After its last soldering, at 220 °C, a barometer's capsule is pumped to 75 hPa of dry air and must then be closed for decades without any more heat. Design the piece through which it is pumped and closed; 3,000 a year. It sits in a 1.55 mm hole, 2.3 mm long, through the capsule's front stud, with its axis 3.3 mm from the stud's centre. Room above the stud is 5 mm, up to a fixed bridge. A fork 4 mm across rises 4.4 mm at the stud's centre, and in its slot moves a lever, whose near face is 1.8 mm from the hole's axis.

A plug or a valve would need a seal that lasts. A tube of soft copper can be pinched until its walls weld to each other cold, which closes it with no heat and no added part.

Stock capillary of 1.5 mm with a 0.25 mm wall fits the hole with 0.05 mm for solder. It is soldered into the stud over the full 2.3 mm before the capsule is closed, and its inner end is flush with the stud.

Above the stud 1.7 mm stays round, so that the pinch doesn't strain the solder. Then comes the pinched end, 2.2 mm long and 2 mm wide. Left 0.5 mm thick, which is just the two walls, it wouldn't seal: at that thickness the walls only touch, and copper welds cold only when it is squeezed much thinner. So over its last 0.9 mm it thins from there to an edge 3.9 mm above the stud, where round-nosed jaws of 2 mm radius close until the tube parts. In all it stands 3.9 mm high, 1.1 mm under the limit. Parallel to the lever, the flat's width wouldn't reach toward it. But so turned it couldn't be pinched properly: one jaw would have to work between the tube and the fork, which are 0.55 mm apart. The flat points to the stud's centre instead, so that both jaws reach in from the stud's rim; it clears the fork by 0.3 mm and the lever by about 1 mm. The tube is simply sawn to length, with enough over to reach the pump.

The model, in FreeCAD:

```python
"""Exhaust tube. Its end is pinched off cold once the capsule is pumped.

The origin is on the tube's axis where the pinch begins, 1.7 mm above the stud.
Z points away from the capsule, and Y runs along the lever.
The stud's centre lies midway between -X and -Y.
"""

import FreeCAD as App
import Part
from FreeCAD import Vector

TUBE_D = 1.5
TUBE_WALL = 0.25
TUBE_L = 4
PINCH_W = 2
PINCH_L = 2.2
PINCH_TURN = 45  # from the lever's direction, so that the flat points to the stud's centre
JAW_R = 2
EDGE_T = 0.04  # the edge where the tube parts, as drawn

ORIGIN = Vector(0, 0, 0)
X = Vector(1, 0, 0)
Y = Vector(0, 1, 0)
Z = Vector(0, 0, 1)


def round_ended(radius):
    """A rod of the tube's length below the origin, with a dome on top."""
    rod = Part.makeCylinder(radius, TUBE_L, Z * -TUBE_L)
    # The dome's seam is turned to +Y, into the pinch
    dome = Part.makeSphere(radius, ORIGIN, Z, 0, 90, 360).rotated(ORIGIN, Z, 90)
    return rod.fuse(dome)


# The round noses of the jaws, closed on the pinch's end
jaws = [
    Part.makeCylinder(
        JAW_R,
        2 * PINCH_W,
        Vector(side * (JAW_R + EDGE_T / 2), -PINCH_W, PINCH_L),
        Y,
    )
    for side in (-1, 1)
]

# The flattened end, two walls thick with round sides
end_y = PINCH_W / 2 - TUBE_WALL
a = Vector(TUBE_WALL, -end_y, 0)
b = Vector(TUBE_WALL, end_y, 0)
c = Vector(-TUBE_WALL, end_y, 0)
d = Vector(-TUBE_WALL, -end_y, 0)
outline = Part.Wire([
    Part.LineSegment(a, b).toShape(),
    Part.Arc(b, Y * (PINCH_W / 2), c).toShape(),
    Part.LineSegment(c, d).toShape(),
    Part.Arc(d, Y * (-PINCH_W / 2), a).toShape(),
])
pinch = Part.Face(outline).extrude(Z * PINCH_L)

tube = round_ended(TUBE_D / 2).fuse(pinch)
tube = tube.cut(round_ended(TUBE_D / 2 - TUBE_WALL))
for jaw in jaws:
    tube = tube.cut(jaw)
tube = tube.removeSplitter().rotated(ORIGIN, Z, -PINCH_TURN)

result = tube
Part.show(result)
```
